- Task: press a flat ceramic heater onto the back of a hair straightener's plate, for good heat flow, through the product's life.
- Datum: the heater's middle; y along it, z from the plate's hot face.
- Channel in the plate: floor at z 1.4, walls at x ±5.3, open at both ends. Inward lips cover it from x ±4.2 outward, with their undersides at z 4.2.
- Heater: 10 x 55 x 1.3 mm, on the floor.
- Temperature sensor on the heater's back: a bead 1 mm thick at y -2.5.
- A thermal fuse, 4 mm round and 11 mm long, is cemented on top toward the rear and must feel the heater's heat.
- 210 °C in use, up to 257 °C in a fault.
- Fitted by hand from the channel's end, without screws.
- 200,000 a year, two per product.

A spring that stays at 210 °C calls for stainless steel. I use 301 strip, 0.3 mm thick, and at 200,000 a year a progressive die pays.

The clamp is a bow. Its crest, between y -5 and 5, bears under the channel's lips, and two legs 4 mm wide run down to lie flat on the heater from y 17 to 27.4. To press, they are bent further than this fitted shape: a clamp made to that would only touch the heater. So the model shows the free shape, in which each leg's flat starts 1.5 mm lower and is tipped 9° down toward its toe. The legs keep their length, so the free toes stand 0.5 mm further in, and spread to the heater's ends as the legs are pressed flat. A leg, with the crest's own flex, gives about 1.7 N/mm, so each then presses with some 2.6 N, at about 570 MPa, which hard 301 bears. To fit the clamp, one presses its crest down over the heater, with some 5 N, and slides both into the channel together. Toes at the ends hook over the heater and keep it from sliding.

The crest's underside is at z 3.9, which clears the sensor's bead by 0.2 mm. The rear leg's flat takes the fuse directly over the heater.

Wings at the crest carry pointed barbs 0.15 mm wider than the channel on each side. They bite its walls and hold the clamp in place. The bends have an inside radius of 1.2 mm, four thicknesses, so the hard strip doesn't crack. The model leaves the slight bends where the flats start, of only 4°, as plain corners; the die must give them this radius too.

The model, in CadQuery:

```python
"""Heater clamp, drawn free, before its legs are pressed flat. A bow: its wings wedge under the channel's lips, its legs press the heater down, and its toes hook over the heater's ends."""

import math

import cadquery as cq

GAP = 0.2  # between the wings and the channel's walls
PLATE_T = 1.4
LEG_X = 5.3
FOOT_Z = 4.2
HEATER = (10, 55, 1.3)
CLAMP_T, CLAMP_R, CLAMP_PILOT = 0.3, 1.2, 1.5
CLAMP_LOW, CLAMP_HIGH = PLATE_T + HEATER[2] + CLAMP_T / 2, FOOT_Z - CLAMP_T / 2
CLAMP_BOW = ((5, CLAMP_HIGH), (17, CLAMP_LOW), (HEATER[1] / 2 + 0.5, CLAMP_LOW), (HEATER[1] / 2 + 1.5, CLAMP_LOW - 1))  # as fitted: y from its middle, z from the plate's hot face
CLAMP_LEG, CLAMP_WING = 4, ((LEG_X + 0.15, 0.05), (LEG_X - GAP, 0.4), (LEG_X - GAP, 4))  # x and y of a wing, whose pointed barb bites the channel's wall
CLAMP_PRESS, CLAMP_TIP = 1.5, math.radians(9)  # when free, a leg's flat starts this much lower and tips this far down toward its toe

shoulder, reach = CLAMP_WING[-1][1], CLAMP_BOW[-1][0] + 1
quarter = [*CLAMP_WING, (CLAMP_LEG / 2, shoulder), (CLAMP_LEG / 2, reach)]
half = [(x, -y) for x, y in quarter[::-1]] + quarter

# the free bow, whose legs are as long as the fitted ones
crest, heel = CLAMP_BOW[:2]
drop = crest[1] - heel[1] + CLAMP_PRESS
heel_y, heel_z = crest[0] + math.sqrt(math.dist(crest, heel) ** 2 - drop ** 2), crest[1] - drop
cos, sin = math.cos(CLAMP_TIP), math.sin(CLAMP_TIP)
flat = [(y - heel[0], z - heel[1]) for y, z in CLAMP_BOW[1:]]  # with its toe, from the heel
free = [crest, *[(heel_y + y * cos + z * sin, heel_z - y * sin + z * cos) for y, z in flat]]

# slope of the bow before and after each of its points
slopes = [math.atan2(z1 - z0, y1 - y0) for (y0, z0), (y1, z1) in zip(free, free[1:])]
slopes = [0, *slopes, slopes[-1]]


def skin(distance):
    """The bow's points, moved off its middle line with mitred corners."""
    points = []
    for (y, z), a, b in zip(free, slopes, slopes[1:]):
        miter = distance / math.cos((b - a) / 2)
        points.append((y - miter * math.sin((a + b) / 2), z + miter * math.cos((a + b) / 2)))
    return points


def at(points):
    """Picks the edges that run through the given y and z, on either side of the middle."""
    return lambda e: any(math.hypot(abs(e.Center().y) - y, e.Center().z - z) < 1e-3 for y, z in points)


top, bottom = skin(CLAMP_T / 2), skin(-CLAMP_T / 2)
side = top + bottom[::-1]
bow = (
    cq.Workplane("YZ")
    .polyline(side + [(-y, z) for y, z in side[::-1]])
    .close()
    .extrude(2 * LEG_X, both=True)
)
bow = bow.edges("|X").filter(at([top[0], bottom[1], top[2]])).fillet(CLAMP_R + CLAMP_T)
bow = bow.edges("|X").filter(at([bottom[0], top[1], bottom[2]])).fillet(CLAMP_R)

blank = (
    cq.Workplane("XY", origin=(0, 0, -FOOT_Z))  # from below the free toes
    .polyline(half + [(-x, -y) for x, y in half])
    .close()
    .extrude(2 * FOOT_Z + 1)
    .edges("|Z")
    .edges(cq.selectors.BoxSelector((-CLAMP_LEG, 1 - reach, 0), (CLAMP_LEG, reach - 1, FOOT_Z + 1)))
    .fillet(0.5)
    .faces(">Z")
    .workplane(origin=(0, 0, 0))
    .hole(CLAMP_PILOT)
)

result = bow.intersect(blank)
```
